- Folding arm that carries one motor of a quadcopter; 60,000 a year.
- Datum: hinge axis, x towards the motor, z = 0 under the root.
- Hinge: post 5.0 to 5.2 mm across, widest below; 7.1 mm between its faces. The lower cheek reaches 10.5 mm from the axis.
- Travel 113°. Fixed stop lug: 66° wide, up to z 2.3, within 5.65 mm of the axis, opposite the arm at mid-travel, ±56.5° from either end.
- Sprung tab inboard, 5.85 mm from the axis, with a 45° groove 0.55 mm deep at z 1.9 to 4.4. Click at both ends of travel: arm at -31° and +82° from straight outboard.
- Motor at x 71, seat z 4.8: base 14 mm, 4.8 mm spigot, three M1.6 holes on 10 mm, lead notch 6.6 mm towards the hinge. Its bell, 18 mm across, turns from z 7.6 upwards.
- Three 1.1 mm leads run inside and leave upwards beside the hinge.
- Underside cover: two 1.7 mm screws, x 22 and 57, seats z -2.5.
- Landing: 9 N upwards at x 72.

Leads inside and a cover below call for a channel open downwards, which also moulds without a slide. ABS suits the clicking eye and the landing load.

The root is 7 mm high to fit the hinge. Its underside stays level to x = 11, past the 10.5 mm cheek, then drops 5 mm to give a deeper arm. The bore follows the post's taper with 0.085 mm a side.

The weakest section is at x = 4.5, where the slot for the leads opens the roof. I thicken the side walls there to 2 mm: 9 N x 67.5 mm over 34 mm³ is 18 MPa.

A track of 179° in the eye's lower 2.3 mm runs over the 66° lug and gives the 113° travel. Two ridges with 45° flanks start at the track's roof, so the mould can part there.

The pod is 20 mm across with a 1.2 mm floor. A 5 mm hole centres the motor's spigot.

The model, in FreeCAD:

```python
"""Front left arm."""

import math
import FreeCAD as App
import Part
from FreeCAD import Vector

WALL = 1.0  # of the shells
DRAFT = 1.0
RIB_DRAFT = 0.7
LEAD_IN = 0.3  # at the mouths of pockets and the tips of pins
UP, DOWN = Vector(0, 0, 1), Vector(0, 0, -1)
SCREW_L = 5
SCREW_PILOT = 1.35
BOSS_D = 3.6
LENGTH, SWEEP, STEP, BOTTOM, TOP = 71, 31, 11, -5, 7.7
FOLDED = 82  # from square to the body
ARM_W, ROOT_H, STEP_RUN, ARM_EDGE_R = 10.6, 7, 6, 2
EYE_D, POD_D, POD_BLEND_R, POD_SEAT, POD_FLOOR_T = 11.5, 20, 22, 4.8, 1.2
EYE_BLEND_R = 6
POST_D = 5
CHANNEL_START = 3.6
ROOT_WALL = 2
STOP_ANGLE, STOP_H = 66, 2.3
LEAD_SLOT, POD_SLOT = (1.6, 3.9), (2.6, 3.9)
LEAD_R, POD_LEAD_R = 4.55, 6.6
COVER_CUP_H = 2.5
TAB_GAP = 0.1
DETENT_CREST = 0.7
DETENT_FLANK = 45
DETENT_DEPTH = 0.55
DETENT_TOP = 3.7
TAB_FACE = EYE_D / 2 + TAB_GAP
MOTOR_BASE_D = 14
MOTOR_PILOT_D = 4.8
MOTOR_PCD = 10
MOTOR_SCREW_D = 1.6


def tan(degrees):
    return math.tan(math.radians(degrees))


def polar(r, degrees):
    return r * math.cos(math.radians(degrees)), r * math.sin(math.radians(degrees))


def inset(points, by):
    """The corners of an anticlockwise polygon with each side moved inward."""
    corners = [Vector(x, y, 0) for x, y in points]
    normals = [UP.cross(b - a).normalize() for a, b in zip(corners, corners[1:] + corners[:1])]
    moved = []
    for k, corner in enumerate(corners):
        m, n = normals[k - 1], normals[k]
        area = m.cross(n).z
        moved.append((corner.x + by * (n.y - m.y) / area, corner.y + by * (m.x - n.x) / area))
    return moved


def polygon(points, z):
    """A closed outline at a height."""
    return Part.makePolygon([Vector(x, y, z) for x, y in points + points[:1]])


def side_prism(points, half_width):
    """An outline in x and z, extruded both ways along y."""
    outline = Part.makePolygon([Vector(x, -half_width, z) for x, z in points + points[:1]])
    return Part.Face(outline).extrude(Vector(0, 2 * half_width, 0))


def boss(tip, toward_root, length, d=BOSS_D):
    """A round boss or a core pin with draft, given by the middle of its free end."""
    return Part.makeCone(d / 2, d / 2 + length * tan(RIB_DRAFT), length, tip, toward_root)


def funnel(mouth, inward, d):
    """The lead-in of a round hole."""
    return Part.makeCone(d / 2 + LEAD_IN, d / 2 - 0.1, LEAD_IN + 0.1, mouth, inward)


def detent_outline(crest, height):
    """A ridge in plan that points to -x: its crest's radius and its height."""
    half, foot = DETENT_CREST / 2, DETENT_CREST / 2 + height / tan(DETENT_FLANK)
    return [(-crest, -half), (height - crest, -foot), (height - crest, foot), (-crest, half)]


def blend(x, r, blend_r, way, by, z):
    """Start, middle and end of the arc from a round end at x to the arm's straight side."""
    y = ARM_W / 2 + blend_r
    centre = Vector(x + way * math.sqrt((r + blend_r) ** 2 - y ** 2), y, z)
    to_round = (Vector(x, 0, z) - centre).normalize()
    to_side = Vector(0, -1, 0)
    middle = (to_round + to_side).normalize()
    return [centre + d * (blend_r + by) for d in (to_round, middle, to_side)]


def arm_plan(by, z):
    """The arm's outline at a height, moved inward."""
    eye_r, pod_r = EYE_D / 2 + 0.1, POD_D / 2 + 0.1
    eye = blend(0, eye_r, EYE_BLEND_R, 1, by, z)
    pod = blend(LENGTH, pod_r, POD_BLEND_R, -1, by, z)
    eye_low = [Vector(p.x, -p.y, z) for p in eye]
    pod_low = [Vector(p.x, -p.y, z) for p in pod]
    curves = [
        Part.Arc(eye_low[0], Vector(by - eye_r, 0, z), eye[0]),
        Part.Arc(eye[0], eye[1], eye[2]),
        Part.LineSegment(eye[2], pod[2]),
        Part.Arc(pod[2], pod[1], pod[0]),
        Part.Arc(pod[0], Vector(LENGTH + pod_r - by, 0, z), pod_low[0]),
        Part.Arc(pod_low[0], pod_low[1], pod_low[2]),
        Part.LineSegment(pod_low[2], eye_low[2]),
        Part.Arc(eye_low[2], eye_low[1], eye_low[0]),
    ]
    return Part.Wire([c.toShape() for c in curves])


def arm_side():
    """All below the arm's stepped underside."""
    far = LENGTH + 40
    return side_prism([(-40, 0), (STEP, 0), (STEP + STEP_RUN, BOTTOM), (far, BOTTOM), (far, -60), (-40, -60)], 40)


def root_walls(wall, z, height):
    """What the thick side walls of the shallow root take from the channel."""
    y = ARM_W / 2 - wall - (ROOT_WALL - WALL)
    plan = [(0, y), (STEP + 2, y), (STEP + 2 + 2 * STEP_RUN, y + 2), (0, y + 2)]
    side = Part.makeLoft([polygon(plan, z), polygon(inset(plan, -height * tan(DRAFT)), z + height)], True, True)
    return [side, side.mirror(Vector(0, 0, 0), Vector(0, 1, 0))]


def arm_body(wall=0):
    """The arm as one body before its underside is cut, or the channel that a wall leaves in it."""
    z, height = BOTTOM - 1 - wall, TOP - BOTTOM + 1
    body = Part.makeLoft([arm_plan(wall, z), arm_plan(wall + height * tan(DRAFT), z + height)], True, True)
    top_face = max(body.Faces, key=lambda f: f.CenterOfMass.z)
    body = body.makeFillet(ARM_EDGE_R - wall, top_face.Edges)
    body = body.cut(side_prism([(-10, ROOT_H - wall), (STEP + 3.5, ROOT_H - wall),
                                (STEP + 2 * STEP_RUN, TOP + 0.5 - wall), (-10, TOP + 0.5)], 10))
    body = body.cut(Part.makeCone(POD_D / 2 + 0.3 + wall, POD_D / 2 + 1.3 + wall, 3, Vector(LENGTH, 0, ROOT_H - wall)))
    if wall:
        floor = Vector(LENGTH, 0, POD_SEAT - wall * POD_FLOOR_T / WALL)
        body = body.cut(Part.makeCylinder(POD_D / 2 - 0.5, 6, floor))
        for side in root_walls(wall, z, height):
            body = body.cut(side)
        start, lean = CHANNEL_START + wall - WALL, 10 * tan(DRAFT)
        body = body.cut(side_prism([(-10, -10), (start - lean, -10), (start + lean, 10), (-10, 10)], 10))
    return body


def stop_arc():
    """The angles on the eye between which the hinge's stop runs."""
    half = (FOLDED + SWEEP + STOP_ANGLE) / 2
    return 180 - half, 180 + half


COVER_SCREWS = [STEP + STEP_RUN + 5, LENGTH - 14]
MOTOR_HOLES = [polar(MOTOR_PCD / 2, a) for a in (0, 120, 240)]


def arm():
    """The arm that folds anticlockwise; z = 0 under its root."""
    a0, a1 = stop_arc()
    seat = BOTTOM + COVER_CUP_H
    body = arm_body().cut(arm_body(WALL)).cut(arm_side())
    added, removed = [], []

    # Eye: detent ridges, bore, the stop's track and the leads' way out
    for angle in (-FOLDED, SWEEP):
        outline = polygon(detent_outline(TAB_FACE + DETENT_DEPTH, 1), STOP_H)
        ridge = Part.Face(outline).extrude(Vector(0, 0, DETENT_TOP - STOP_H))
        added.append(ridge.rotated(Vector(0, 0, 0), UP, angle))
    removed.append(boss(Vector(0, 0, ROOT_H), DOWN, ROOT_H, POST_D + 0.2))
    removed.append(Part.makeCone(POST_D / 2 + 0.5, POST_D / 2 + 0.1, 0.4))
    track = Part.makeCylinder(EYE_D, STOP_H + 1, Vector(0, 0, -1), UP, a1 - a0)
    removed.append(track.rotated(Vector(0, 0, 0), UP, a0))
    for x, z, (w, h) in ((LEAD_R, ROOT_H, LEAD_SLOT), (LENGTH - POD_LEAD_R, POD_SEAT, POD_SLOT)):
        removed.append(Part.makeBox(w, h, 4, Vector(x - w / 2, -h / 2, z - 2)))

    # Pod: the motor's well, pilot and screw holes
    pod = Vector(LENGTH, 0, POD_SEAT)
    removed.append(Part.makeCone(MOTOR_BASE_D / 2 + 1.2, MOTOR_BASE_D / 2 + 1.3, 3, pod))
    removed.append(Part.makeCylinder(MOTOR_PILOT_D / 2 + 0.1, 4, pod - Vector(0, 0, 2)))
    for x, y in MOTOR_HOLES:
        removed.append(Part.makeCylinder(MOTOR_SCREW_D / 2 + 0.15, 4, pod + Vector(x, y, -2)))
    removed.append(funnel(pod, DOWN, MOTOR_PILOT_D + 0.2))

    # Bosses for the cover
    for x in COVER_SCREWS:
        added.append(boss(Vector(x, 0, seat), UP, TOP - 0.7 - seat))
        removed.append(boss(Vector(x, 0, seat + SCREW_L + 1), DOWN, SCREW_L + 1, SCREW_PILOT - 0.1))

    for shape in added:
        body = body.fuse(shape)
    for shape in removed:
        body = body.cut(shape)
    return body.removeSplitter()


result = arm()
Part.show(result)
```
